Two circuit boards stand upright in the dry hull of an underwater drone, to leave floor space for a pump. This part holds them.

Axes: x forward, y to port, z up.

1. The floor is a flat tray at z = -22, with M3 clearance holes at x = 80, 187 and 294, y = -39.
2. The boards' feet bear on the plane y = -20, from port. M3 threads for the motor board: x = 71 and 229, z = -8 and 76. For the computer: x = 245 and 303, z = -3 and 71.
3. The boards weigh 0.29 kg together; shocks reach 5 g.
4. To starboard, ribs and bosses of the hull come to y = -30 above the tray's level. Below z = -8 there is room to y = -60.
5. Technicians must see the backs of both boards without taking them off.
6. It must insulate; 10 a year.

The backs of the boards must stay visible and insulated, so I choose clear acrylic. It is laser cut flat and its foot is bent hot over a form: one piece, with no glued corner to crack.

The wall is 4 mm thick, 250 long and reaches z = 84, which takes in the top row of screws with 8 mm to spare. It stands between y = -24 and -20, 6 mm clear of the hull's bosses. The foot turns to starboard, under the ribs, so the port side stays free for the pump. It reaches y = -48, which leaves 9 mm outside the screws' centres. The inside bend radius equals the thickness, 4 mm, and the holes lie at least 4 mm clear of the bend.

At 5 g the boards push with 14 N about 54 mm above the foot. That is 0.8 N m on a 250 x 4 mm section, or 1.2 MPa. All holes are 3.4 mm, for M3.

CAD program (FreeCAD, mm):

```python
"""Clear plate."""

import math

import FreeCAD as App
import Part
from FreeCAD import Vector

CLEAR = {3: 3.4, 4: 4.5, 5: 5.5, 6: 6.6, 10: 11}
TRAY_Z, TRAY_T = -26, 4
TRAY_TOP = TRAY_Z + TRAY_T
PLATE_Y, PLATE_T, PLATE_AFT, PLATE_FORE, PLATE_TOP, PLATE_FOOT, PLATE_BEND = -20, 4, 62, 312, 84, -48, 4
PLATE_SCREWS = [(x, -39) for x in (80, 187, 294)]
DRIVER, COMPUTER = (150, 34, 168, 94), (274, 34, 68, 84)  # centre x and z, length, height
STARBOARD = Vector(0, -1, 0)
UP = Vector(0, 0, 1)


def holes(points, way, d, depth):
    """Cutters for through holes; way points out of the material."""
    return [Part.makeCylinder(d / 2, depth + 2, p + way, way * -1) for p in points]


def board_feet(board):
    x, z, length, height = board
    return [Vector(x + s * (length / 2 - 5), PLATE_Y - PLATE_T, z + t * (height / 2 - 5)) for s in (-1, 1) for t in (-1, 1)]


def angle_section(x, foot, top, corner, t, bend):
    """Sheet bent square: foot and top are its legs' ends and corner its heel, on the inside faces."""
    y, z = corner
    cy, cz = y - bend, z + bend  # centre of the bend

    def at(py, pz):
        return Vector(x, py, pz)

    def bend_arc(r):
        k = r * math.sqrt(0.5)
        return Part.Arc(at(cy, cz - r), at(cy + k, cz - k), at(cy + r, cz)).toShape()

    def line(p, q):
        return Part.LineSegment(p, q).toShape()

    return Part.Face(Part.Wire([
        line(at(foot, z), at(cy, z)),
        bend_arc(bend),
        line(at(y, cz), at(y, top)),
        line(at(y, top), at(y + t, top)),
        line(at(y + t, top), at(y + t, cz)),
        bend_arc(bend + t),
        line(at(cy, z - t), at(foot, z - t)),
        line(at(foot, z - t), at(foot, z)),
    ]))


heel = (PLATE_Y - PLATE_T, TRAY_TOP + PLATE_T)
plate = angle_section(PLATE_AFT, PLATE_FOOT, PLATE_TOP, heel, PLATE_T, PLATE_BEND).extrude(Vector(PLATE_FORE - PLATE_AFT, 0, 0))
plate = plate.cut(
    holes(board_feet(DRIVER) + board_feet(COMPUTER), STARBOARD, CLEAR[3], PLATE_T)
    + holes([Vector(x, y, heel[1]) for x, y in PLATE_SCREWS], UP, CLEAR[3], PLATE_T)
)

result = plate
Part.show(result)
```
